- Guides the sliding rod of a front stop, which sets flange widths on a hand folder.
- Positions are from the bend line: y to the rear, heights downward.
- The rod is 15 mm square and slides along y, with its centre 191 mm down. At its front end it carries an upright that the sheet touches 1.5 mm down.
- Above the sleeve lies a packer, 20 mm wide, from y 37 to 117. Its underside is 181.5 mm down.
- The leaf swings over the front part and reaches 175.5 mm down at its lowest.
- An M6 lock screw comes from below at y 4, through a nut under the sleeve, where the operator can reach it from the front. It must hold the rod without play.
- Hand forces only; damp containers. 600 a year.

Square tube of 20 × 20 × 2 mm is 16 mm inside, so the 15 mm rod slides freely with 1 mm of play, even when coated, and can't turn. It is S235, sawn square; the load asks for no more.

The play matters because the sheet touches the upright 190 mm above the rod. In a sleeve 125 mm long the upright can lean by 190 / 125 = 1.5 mm until it is locked. A sleeve only as long as the packer, 80 mm, would allow 2.4 mm.

The rear end is flush with the packer. The extra 45 mm therefore stands out in front, where the lock screw has to be, and passes 6 mm under the leaf at its lowest.

One hole of 6.6 mm, 12 mm from the front end, lets the M6 screw through the lower wall only. The upper wall stays whole, because the screw lifts the rod against it and clamps it there. The thread is in the nut below, since a 2 mm wall would hold only two turns.

CAD program (build123d, mm):

```python
"""Stop sleeve. x runs to the rear from its front end, which lies at y -8; z points up from its centre line, 191.5 below the bend line."""

from math import radians, tan
from build123d import *

SLEEVE_TUBE = (20, 20, 2, 3)
BED_REAR = 117
SLEEVE_LENGTH = 125
LOCK_Y = 4
SLEEVE_HOLE_AT, SLEEVE_HOLE_D = LOCK_Y - BED_REAR + SLEEVE_LENGTH, 6.6
HANGING = (Align.CENTER, Align.CENTER, Align.MAX)


def box_section(width, height, wall, radius):
    with BuildSketch() as section:
        RectangleRounded(width, height, radius)
        RectangleRounded(width - 2 * wall, height - 2 * wall, radius - wall, mode=Mode.SUBTRACT)
    return section.sketch


def sawn(section, length, start=(0, 0), end=(0, 0)):
    """Stock along x from 0 to length; start and end are the mitre and bevel of the saw cuts."""
    spare = 100
    with BuildPart() as stock:
        extrude(Plane.YZ.offset(-spare) * section, amount=length + 2 * spare)
        for x, (mitre, bevel), keep in ((0, start, Keep.TOP), (length, end, Keep.BOTTOM)):
            split(bisect_by=Plane((x, 0, 0), z_dir=(1, -tan(radians(mitre)), -tan(radians(bevel)))), keep=keep)
    return stock.part


with BuildPart() as sleeve:
    add(sawn(box_section(*SLEEVE_TUBE), SLEEVE_LENGTH))
    with Locations((SLEEVE_HOLE_AT, 0, 0)):
        Cylinder(SLEEVE_HOLE_D / 2, SLEEVE_TUBE[1], align=HANGING, mode=Mode.SUBTRACT)

result = sleeve.part
```
